- Limits the outward throw of a trumpet's slide, and is taken out with the fingers when the slide is cleaned.
- Datum: the outer face of a brass post, tapped M4 right through its 6 mm length.
- Beyond the post a 7 mm round lug on the slide comes past, parallel to the screw. It occupies the space from 7.4 mm after the datum outwards.
- At the end of the throw the lug's flank must be stopped 1.5 mm from the screw's axis.
- The slide's tube lies 13.9 mm from the datum and must not be touched.
- Load: a 100 N snatch, square to the screw.
- Hand sweat; frequent screwing in and out.
- 150 a year.

If the lug struck a thread it would bruise it, and the screw would no longer come out. So the M4 thread ends with the post, and a plain 3 mm pin takes the blow. Its radius is the 1.5 mm asked for.

The pin ends 11 mm from the datum. It overlaps the lug by 3.6 mm, of which 0.4 mm is chamfer, and stays 2.9 mm off the slide's tube. At worst the 100 N acts at the pin's end, 4.1 mm from its root: 410 / 2.65 = 155 MPa, about half the yield of half-hard brass. A short cone joins pin and thread.

Free-cutting brass C360, turned in one piece, will do. For the fingers there is a head 7.5 mm across and 2.5 mm thick on a 5.5 mm neck, whose end face seats on the post. A 1 mm relief under the neck lets it seat fully.

The model, in CadQuery:

```python
"""Stop screw. The slide's lug strikes the plain pin, clear of the thread."""

import cadquery as cq

EDGE = 0.2
RELIEF = 1
POST_H = 6
STOP_HEAD_D, STOP_HEAD_H, STOP_NECK_D, STOP_NECK_H = 7.5, 2.5, 5.5, 2.5
M4 = 4
M4_PITCH = 0.7
STOP_L = 11
STOP_PIN_D = 3


def turned(*outline):
    """A solid about z from (diameter, height) corners."""
    return (
        cq.Workplane("XZ")
        .polyline([(d / 2, z) for d, z in outline])
        .close()
        .revolve(360, (0, 0, 0), (0, 1, 0))
    )


head_z = -STOP_NECK_H - STOP_HEAD_H
relief_d = M4 - 1.5 * M4_PITCH

result = turned(
    (0, head_z),
    (STOP_HEAD_D - 4 * EDGE, head_z),
    (STOP_HEAD_D, head_z + 2 * EDGE),
    (STOP_HEAD_D, -STOP_NECK_H - 2 * EDGE),
    (STOP_HEAD_D - 4 * EDGE, -STOP_NECK_H),
    (STOP_NECK_D, -STOP_NECK_H),
    (STOP_NECK_D, 0),
    (relief_d, 0),
    (relief_d, RELIEF),
    (M4, RELIEF),
    (M4, POST_H),
    (STOP_PIN_D, POST_H + (M4 - STOP_PIN_D) / 2),
    (STOP_PIN_D, STOP_L - 2 * EDGE),
    (STOP_PIN_D - 4 * EDGE, STOP_L),
    (0, STOP_L),
)
```
